In a light robot wrist, a folded fork swings about the pitch axis, and the servo that rolls the hand must be mounted on it. Datum: the pitch axis; z points along the tool, x along the pitch axis.

- Fork: flat top at z 43, 24 mm wide, with four 3.4 mm holes at x ±9, y ±6.5. Screws come from below.
- Roll servo: 28.5 mm wide in y, 34 mm deep in z, centred at z 66. Its output axis lies on z, and its tail reaches to x -35.
- Both its flanks have M2.5 threads at x -4 and -28, 6 mm above and below its middle.
- Two sockets lie in its back face at x -28, on the fork's side, and their plugs need free room.
- Loads: 4 N m about the pitch axis and 1.9 N m about the tool, both at peak.

Weight here costs torque in every other joint. Forty a year.

A U of 2 mm aluminium sheet cradles the servo by its flanks, where its threads are. The walls stand 28.5 mm apart and take eight M2.5 screws.

The pitch torque sets the sheet. 4 N m on walls 30.5 mm apart is 131 N up on one and down on the other. At the screw line, 8.75 mm inward, the web bends with 1,150 N mm; through its nut holes it has 13 mm³ left, so the stress is 88 MPa. That is under half of what 5052-H32 bears before it yields.

The web is only 28 mm long, from x -14 to 14, so the plugs at x -28 pass beside it. The walls alone run on to x -34 to reach the rear screws. They cover 12 mm above and below the servo's middle.

Four holes take clinch nuts, since 2 mm is too thin for M3 threads. Their bodies fit in the 4 mm between web and servo. Laser cutting and two bends make the piece, and it is anodised.

CAD program (CadQuery, mm):

```python
"""Wrist bracket."""

import cadquery as cq

SIDES = (-1, 1)  # left, right
SHEET_T = 2
CLEAR = {2: 2.4, 2.5: 2.9, 3: 3.4, 4: 4.5, 5: 5.5, 6: 6.6, 8: 9}  # ISO 273
CLINCH = {3: (4.2, 6.3, 1.5), 4: (5.4, 7.9, 2), 5: (6.4, 8.7, 2), 6: (8.7, 11, 4)}  # hole, body, high
SMALL = dict(w=28.5, h=46.5, d=34, top=11.25, rows=(-4, -28), side=6)
SMALL_TAIL = SMALL["h"] - SMALL["top"]
WRIST_TOP = 43  # of the fork
CRADLE_HALF = 14  # of its web, which leaves the roll servo's sockets free
CRADLE_BOLTS = [(x * 9, y * 6.5) for x in SIDES for y in SIDES]
CRADLE_H = 12  # over and under the roll servo's middle
ROLL_Z = WRIST_TOP + 3 * SHEET_T + SMALL["d"] / 2


def bent_channel(length, inside, low, high, thickness=SHEET_T):
    """A sheet bent to a U along x, with an inside radius of one thickness at each corner."""
    outer = (
        cq.Workplane("XY", origin=(0, 0, low))
        .box(length, inside + 2 * thickness, high - low, centered=(True, True, False))
        .edges("|X and <Z")
        .fillet(2 * thickness)
    )
    inner = (
        cq.Workplane("XY", origin=(0, 0, low + thickness))
        .box(length, inside, high - low - thickness, centered=(True, True, False))
        .edges("|X and <Z")
        .fillet(thickness)
    )
    return outer.cut(inner)


def make_wrist_bracket():
    """A cradle on the wrist's fork for the roll servo, whose tail lies to the left."""
    y, high = SMALL["w"] / 2 + SHEET_T / 2, ROLL_Z + CRADLE_H
    cheeks = (
        cq.Workplane("XY", origin=((1 - SMALL_TAIL) / 2, 0, ROLL_Z))
        .pushPoints([(0, s * y) for s in SIDES])
        .box(SMALL_TAIL - 1, SHEET_T, 2 * CRADLE_H)
    )
    bolt_holes = (
        cq.Workplane("XY", origin=(0, 0, WRIST_TOP))
        .pushPoints(CRADLE_BOLTS)
        .circle(CLINCH[3][0] / 2)
        .extrude(SHEET_T)
    )
    side_holes = (
        cq.Workplane("XZ", origin=(0, 0, ROLL_Z))
        .pushPoints([(x, z * SMALL["side"]) for x in SMALL["rows"] for z in SIDES])
        .circle(CLEAR[2.5] / 2)
        .extrude(SMALL["w"] / 2 + SHEET_T, both=True)
    )
    return (
        bent_channel(2 * CRADLE_HALF, SMALL["w"], WRIST_TOP, high)
        .union(cheeks)
        .cut(bolt_holes)
        .cut(side_holes)
    )


result = make_wrist_bracket()
```
